A short steel channel, open at the top, sticks out of a carrier's front wall and takes the knocks of the swinging front axle. It is 114 mm wide outside, 60 mm high, and of 3 mm sheet. When the axle reaches its stop, the channel is twisted with up to 275 N m, and this part has to make it stiff against that. Take the channel's front end, its centre line and its top edges as datum. A plate closes the front end. A 3 mm flange of the front wall already covers the channel from 89 mm behind that end rearward. The cargo tray lies 5 mm above the edges. Two M8 lock nuts, 13 mm across flats, sit on the channel's floor 42 mm behind the front end and 37 mm to either side; a socket must reach them from above. Yearly need: 300, for outdoor use.

An open channel is weak in twist. With about 228 mm of 3 mm sheet in its section, 275 N m gives some 400 MPa of shear, far more than mild steel bears. Closed to a box of 111 × 60 mm between the middles of its walls, it carries the same twist as a shear flow of 275,000 / (2 × 6660) = 21 N/mm, about 7 MPa.

So the part is a plain plate of 3 mm S235, laser cut and welded all round. It is 89 mm long and fills the gap between end plate and flange; with the flange it closes the channel over its full length. Its top lies level with the flange and 2 mm under the tray.

The width is 111 mm. That leaves 1.5 mm of each wall's edge free as a seat for the weld. Two 22 mm holes over the nuts admit a 13 mm socket.

The part in FreeCAD (millimetres):

```python
"""Nose lid. Closes the channel to a box, which takes the twist when the axle lies on its stop."""

import FreeCAD as App
import Part
from FreeCAD import Vector

SIDES = (1, -1)
FRONT_X = 308
HULL_L = 576
HULL_X = -56
HULL_FRONT = HULL_X + HULL_L / 2
FLANGE = 29
NOSE_W = 114
NOSE_T = 3
HANGER_X = 350
BUFFER_Y = 37

length = HANGER_X - HULL_FRONT - FLANGE
width = NOSE_W - NOSE_T

lid = Part.makeBox(length, width, NOSE_T, Vector(-length, -width / 2, 0))
lid = lid.makeFillet(1, [e for e in lid.Edges if e.BoundBox.ZLength > NOSE_T / 2])
for s in SIDES:
    # a socket reaches the M8 lock nuts
    lid = lid.cut(Part.makeCylinder(11, NOSE_T + 2, Vector(FRONT_X - HANGER_X, s * BUFFER_Y, -1)))

result = lid
Part.show(result)
```
